Users of a vacuum gauge take its magnet unit off now and then, and this part is all that holds it. It runs on an M18 x 1 external thread of a stainless steel neck and presses on the unit's plastic boss, a flat ring from 18.7 to 26.5 mm diameter. That face is the datum, and the thread runs on to 6.9 mm above it. Tightening is by hand to about 1 N·m, or roughly 280 N of force, while loosening may need a simple tool. The surroundings are room air, with bakes to 80 °C.

The force is small and the part is seen, so I turn it from 6061 aluminium and anodise it black. The different metal also runs on the stainless thread with less risk of seizing.

It is 27 mm across, enough to cover the whole boss, so 280 N spreads to about 1 MPa on the plastic. At 3.5 mm high it engages three and a half turns and stays within the thread. The bearing face and thread are cut in one chucking, which keeps the face square to the thread and the pressure even.

For loosening, two blind holes, 2 mm across and 2 mm deep, lie on a 23 mm circle. They take a pin spanner and leave 1.5 mm of metal to the thread. The outer edges are broken by 0.3 mm.

The part in FreeCAD (millimetres):

```python
"""Ring nut."""

import FreeCAD as App
import Part
from FreeCAD import Vector

EDGE = 0.3
THREAD_D = 18
NUT_D = 27
NUT_H = 3.5
SPANNER_D, SPANNER_CIRCLE, SPANNER_DEPTH = 2, 23, 2

nut = Part.makeCylinder(NUT_D / 2, NUT_H)
nut = nut.makeChamfer(EDGE, [e for e in nut.Edges if isinstance(e.Curve, Part.Circle)])

holes = [Part.makeCylinder(THREAD_D / 2, NUT_H + 2, Vector(0, 0, -1))]
for x in (SPANNER_CIRCLE / 2, -SPANNER_CIRCLE / 2):
    holes.append(
        Part.makeCylinder(SPANNER_D / 2, SPANNER_DEPTH + 1, Vector(x, 0, NUT_H - SPANNER_DEPTH))
    )

result = nut.cut(holes)
Part.show(result)
```
